The lathe's motor hangs behind the left end of the iron bed, and this bracket holds it. Measure from the bed's left end and its rear side; heights are from the motor's axis.

The bed's side has four M8 threads, 25 and 67 mm in from the end, 32 mm above and below the axis. The motor's mounting face lies 33 mm beyond the end, with its axis 72 mm behind the bed's side. The face has a 60 mm spigot, 3 mm high, and four M6 threads on a 90 mm circle, at 45°. The motor's body, 110 mm across, points back along the bed; its pulley starts 14 mm outside the face.

A plate closes the bed's end. The bracket passes it through an opening 100 mm high, from 2 mm inside the bed's side to 8 mm outside.

The motor weighs 7.5 kg. Allow 300 N of belt pull, 35 mm outside the face. 1,500 a year, with no press tools.

Two faces at right angles, one on the bed and one on the motor, call for an angle. I cut it from 6 mm S235 plate by laser and bend it once, with an 8 mm inside radius, so it needs no weld and no press tool.

The opening in the end plate sets the section. At 96 mm high and 6 mm thick, the bracket has 2 mm of clearance all round. The belt acts 68 mm beyond the bed's end. If all 300 N pulled across the bed, the stress there would be 300 × 68 / (96 × 6² / 6) = 35 N/mm², well below the steel's 235.

The bed leg reaches 82 mm along the casting, past both pairs of 9 mm holes. These sit 32 mm off the motor's axis, where its round body curves away and leaves room for screw heads.

The motor leg has a 60.5 mm hole that locates the spigot within 0.25 mm, and four 6.6 mm holes. The bracket is powder-coated.

CAD program (build123d, mm):

```python
"""Motor bracket, drawn where it sits on the lathe.

x runs to the right along the bed, y to the rear and z up. The bed's left end is at x = -137,
its rear side at y = 48, and the motor's axis at y = 120, z = 118.
"""

from math import atan2, cos, degrees, radians, sin
from build123d import *

RIGHT = (1, 0, 0)
LEFT = (-1, 0, 0)
REAR = (0, 1, 0)
UP = (0, 0, 1)


def at(x=0, y=0, z=0, way=UP, turn=0):
    """A place whose own z points the given way."""
    return Location(Plane((x, y, z), x_dir=REAR if way[0] else RIGHT, z_dir=way)) * Rot(Z=turn)


def polar(r, angle, centre=(0, 0)):
    return centre[0] + r * cos(radians(angle)), centre[1] + r * sin(radians(angle))


def bearing_to(a, b):
    return degrees(atan2(b[1] - a[1], b[0] - a[0]))


def ring_of(n, circle, z=0, start=0):
    return [Rot(Z=start + 360 * k / n) * Pos(circle / 2, 0, z) for k in range(n)]


def sunk(places, depth):
    return [place * Pos(Z=-depth) for place in places]


def within(frame, places):
    return [frame * place for place in places]


SHEET = 1.5
CLEARANCE = {3: 3.4, 4: 4.5, 5: 5.5, 6: 6.6, 8: 9, 10: 11}
CAP_HEAD = {3: 5.5, 4: 7, 5: 8.5, 6: 10, 8: 13}
BED_SIDE = 48
MOTOR_AT = (120, 118)
MOTOR_X = -170
BRACKET_T = 6
BRACKET_W = 96
MOTOR = at(MOTOR_X, *MOTOR_AT, LEFT)
MOTOR_SCREWS = ring_of(4, 90, BRACKET_T, 45)
BRACKET_SCREWS = [at(x, BED_SIDE + BRACKET_T, MOTOR_AT[1] + z, REAR) for x in (-112, -70) for z in (-32, 32)]
CUT = Mode.SUBTRACT
BELOW = (Align.CENTER, Align.CENTER, Align.MAX)


def outline(*points):
    """A closed outline; a third number rounds that corner."""
    with BuildSketch() as sketch:
        Polygon(*(p[:2] for p in points), align=None)
        for u, v, r in (p for p in points if len(p) == 3):
            fillet(sketch.vertices().sort_by_distance((u, v, 0))[0], r)
    return sketch.sketch


def bent(points, t=SHEET, r=SHEET):
    """The section of a folded sheet from its middle line; r is the inside radius."""
    ways = [bearing_to(a, b) for a, b in zip(points, points[1:])]
    sides = {1: [], -1: []}
    for point, before, after in zip(points, ways[:1] + ways, ways + ways[-1:]):
        fold = (after - before + 180) % 360 - 180
        for side, edge in sides.items():
            spot = polar(t / 2 / cos(radians(fold / 2)), before + fold / 2 + 90 * side, point)
            edge.append((*spot, r if fold * side > 0 else r + t) if fold else spot)
    return outline(*sides[-1], *sides[1][::-1])


def along_z(sketch, z0, z1, mode=Mode.ADD):
    extrude(Plane.XY.offset(z0) * sketch, z1 - z0, dir=UP, mode=mode)


def holes(places, d, depth):
    with Locations(*places):
        Cylinder(d / 2, depth, align=BELOW, mode=CUT)


def screw_holes(places, size, depth, counterbore=0):
    """Clearance holes below the places where the heads bear, and room for the heads above."""
    holes(places, CLEARANCE[size], depth)
    if counterbore:
        holes(sunk(places, -counterbore), CAP_HEAD[size] + 1, counterbore)


m, (y, z) = BRACKET_T / 2, MOTOR_AT
with BuildPart() as p:
    along_z(bent([(-55, BED_SIDE + m), (MOTOR_X - m, BED_SIDE + m), (MOTOR_X - m, y + 50)], BRACKET_T, 8), z - BRACKET_W / 2, z + BRACKET_W / 2)
    screw_holes(BRACKET_SCREWS, 8, BRACKET_T)
    screw_holes(within(MOTOR, MOTOR_SCREWS), 6, BRACKET_T)
    holes([MOTOR * Pos(Z=BRACKET_T)], 60.5, BRACKET_T)

result = p.part
```
